Closing the chassis of a toy quadcopter from below, this part also carries the battery door, 200,000 times a year. From the floor under the craft's centre, with x forward, the chassis frame is 58 × 39 mm with its lower face at z 15 and screw posts at (±26.5, ±14). The door is a tub 22.8 mm wide with its rim at z 14.1. Shut, it reaches forward to x 32.3, past the frame, and this part covers it there too, but leaves room for the nose arm's socket, which is 7.4 mm wide and hangs below the frame's lower face from x 29.3 on. The door slides 4.5 mm forward to close, on four side lugs 4 mm long, 2.3 mm wide and 1.1 mm thick that start at x -19.6 and 19.2, and a captive M2 screw locks it at (-4, -14.6), z 11. In a hard landing door and cell pull down with 6 N. An insulating sheet with 1.6 mm holes at (9, ±16.6) lies on top. The cell's leads pass up near x -19, a switch knob of 4 × 2.4 mm moves 2 mm along x at (-9.5, 14.2), and the electronics above need air.

The 6 N of the cell reaches this part at four hooks near the door's edges, while its screws sit at the corners. Two rails, 0.75 mm thick and 2.15 mm deep, run from screw to screw past the hooks and carry the load there. The plate itself can then be 0.75 mm thick.

The hooks have 0.9 mm lips and are open to the rear, so the door slides in and stops against their front walls. Each is formed through a window in the plate, which saves side cores in the PP injection mould. Two small studs give the door a click. A 5.6 mm boss takes a brass M2 insert, because a thread in PP would wear with each change of cell.

A large window over the cell saves weight, and one behind it passes the leads. Five slots let in air. Short ribs on the inner face centre the cover sideways in the frame before the screws go in; lengthwise the screws place it.

The model, in FreeCAD:

```python
"""Belly cover. Four hooks carry the cell door; two rails lead their load to the screws."""

import math
import FreeCAD as App
import Part
from FreeCAD import Vector

THIN = 0.75
DRAFT = 1
CORE_DRAFT = 0.5  # bores, ribs and posts
CLEAR_D = 1.9
STRAP_X = 26.5
STRAP_Y = 14
POSTS = [(sx * STRAP_X, sy * STRAP_Y) for sx in (1, -1) for sy in (1, -1)]
ARM_LOW = 15
FRAME_L = 58
FRAME_W = 39
FRAME_R = 6
FRAME_LOW = ARM_LOW
FRAME_WALL = 0.85
SOCKET_W = 7.4
COVER_LOW = FRAME_LOW - THIN
BAY_FRONT = 31.5
BAY_W = 21.2
BAY_RIM = COVER_LOW - 0.15
DOOR_WALL = 0.8
DOOR_HALF = BAY_W / 2 + DOOR_WALL
LUG_STARTS, LUG_L, LUG_OUT, LUG_T, HOOK_T, HOOK_PLAY = (-19.6, 19.2), 4, 2.2, 1.1, 0.9, 0.2
HOOK_LOW, RAIL_Y = BAY_RIM - LUG_T - HOOK_T, 16.6
DETENT_X = 8
DETENT_D = 1.6
LOCK_AT = (-4, -14.6)
LOCK_Z = 11
LOCK_BOSS_D = 5.6
INSERT_D = 3
COVER_WINDOW, PIGTAIL_WINDOW = (-14, 25.5, 17), (-24.5, -13.5, 20.4)  # from, to, width
SHEET_EARS = (5.5, 12.5)  # pinched between frame and cover
SHEET_HOLE_D = 1.6
SHEET_PEGS = [(sum(SHEET_EARS) / 2, side * 16.6) for side in (1, -1)]
SWITCH_AT = (-9.5, 14.2)
SWITCH_TRAVEL = 2
KNOB = (4, 2.4, 5)


def pin(d, z0, z1, draft=CORE_DRAFT):
    """A round boss or hole along z: diameter d at z0, narrowing toward z1."""
    base, way, length = Vector(0, 0, z0), Vector(0, 0, z1 - z0), abs(z1 - z0)
    if not draft:
        return Part.makeCylinder(d / 2, length, base, way)
    tip = d / 2 - length * math.tan(math.radians(draft))
    return Part.makeCone(d / 2, tip, length, base, way)


def pad(x0, x1, width, z0, z1, draft=DRAFT, radius=0.0):
    """A block or pocket along z: x0 to x1 and width at z0, narrowing toward z1."""
    high, way = abs(z1 - z0), math.copysign(1, z1 - z0)
    lean = high * math.tan(math.radians(draft))
    half = width / 2
    # a wedge narrows along its y axis, which is then turned to z
    block = Part.makeWedge(x0, 0, -half, -half + lean, x0 + lean,
                           x1, high, half, half - lean, x1 - lean)
    block.rotate(Vector(0, 0, 0), Vector(1, 0, 0), way * 90)
    block.translate(Vector(0, 0, z0))
    if radius:
        corners = [e for e in block.Edges if e.BoundBox.ZLength > high / 2]
        block = block.makeFillet(radius, corners)
    return block


def copies(shape, places):
    """The shape repeated at each (x, y) place."""
    return [shape.translated(Vector(x, y, 0)) for x, y in places]


LUG_PLACES = [(x, side * (DOOR_HALF + LUG_OUT / 2)) for x in LUG_STARTS for side in (1, -1)]


def hook_windows():
    """The rooms of the door's lugs, open upward through the belly cover."""
    room = pad(-0.3, LUG_L + 0.05, LUG_OUT + 2 * HOOK_PLAY, FRAME_LOW, BAY_RIM - LUG_T, CORE_DRAFT)
    return copies(room, LUG_PLACES)


cover = pad(-FRAME_L / 2, FRAME_L / 2, FRAME_W, FRAME_LOW, COVER_LOW, 3, FRAME_R)
cover = cover.fuse(pad(FRAME_L / 2 - 4, BAY_FRONT + DOOR_WALL, 2 * DOOR_HALF, FRAME_LOW, COVER_LOW, 3, 1 + DOOR_WALL)).removeSplitter()
cover = cover.cut(pad(FRAME_L / 2, BAY_FRONT + 2, SOCKET_W + 0.4, COVER_LOW, FRAME_LOW, 0))
for window in (COVER_WINDOW, PIGTAIL_WINDOW):
    cover = cover.cut(pad(*window, COVER_LOW, FRAME_LOW, 0, 1.5))

rail = pad(-STRAP_X, STRAP_X, THIN, COVER_LOW, HOOK_LOW, CORE_DRAFT)
cover = cover.multiFuse(copies(rail, [(0, RAIL_Y), (0, -RAIL_Y)])).removeSplitter()

hook = pad(0, LUG_L + HOOK_T, RAIL_Y - DOOR_HALF - HOOK_PLAY, COVER_LOW, HOOK_LOW, DRAFT)
hook_room = pad(-1, LUG_L + 0.05, 1.7, HOOK_LOW, COVER_LOW, 0)
detent = pin(DETENT_D, COVER_LOW, HOOK_LOW, DRAFT)
for side in (1, -1):
    cover = cover.multiFuse(copies(hook, [(x, side * (DOOR_HALF + HOOK_PLAY + RAIL_Y) / 2) for x in LUG_STARTS])).removeSplitter()
    cover = cover.cut(copies(hook_room, [(x, side * (RAIL_Y - 1.2)) for x in LUG_STARTS]))
    cover = cover.multiFuse(copies(detent, [(DETENT_X - DETENT_D, side * (DOOR_HALF + HOOK_PLAY + DETENT_D / 2))])).removeSplitter()
cover = cover.cut(hook_windows())

cover = cover.multiFuse(copies(pin(LOCK_BOSS_D, COVER_LOW, LOCK_Z, DRAFT), [LOCK_AT])).removeSplitter()
cover = cover.cut(copies(pin(INSERT_D, LOCK_Z, FRAME_LOW, 0), [LOCK_AT]))  # seat of the M2 heat-set insert

rib_y = (FRAME_W - 2 * FRAME_WALL - THIN - 0.3) / 2
ribs = copies(pad(-2, 2, THIN, FRAME_LOW, FRAME_LOW + 1, 3), [(x, y) for x in (-16, 16) for y in (-rib_y, rib_y)])  # ribs that locate it in the frame
pegs = copies(pin(SHEET_HOLE_D - 0.15, FRAME_LOW, FRAME_LOW + 1, 5), SHEET_PEGS)
cover = cover.multiFuse(ribs + pegs).removeSplitter()

cover = cover.cut(copies(pin(CLEAR_D, COVER_LOW, FRAME_LOW, 0), POSTS))
knob_half = (KNOB[0] + SWITCH_TRAVEL) / 2 + 0.5
cover = cover.cut(copies(pad(-knob_half, knob_half, KNOB[1] + 0.8, COVER_LOW, FRAME_LOW, 0), [SWITCH_AT]))
air_places = [(-11.5, -SWITCH_AT[1]), (2.5, -SWITCH_AT[1]), (0, SWITCH_AT[1]), (15.5, SWITCH_AT[1]), (15.5, -SWITCH_AT[1])]  # air for the barometer and the transistors
cover = cover.cut(copies(pad(-2.5, 2.5, 2.4, COVER_LOW, FRAME_LOW, 0, 1), air_places))

result = cover.removeSplitter()
Part.show(result)
```
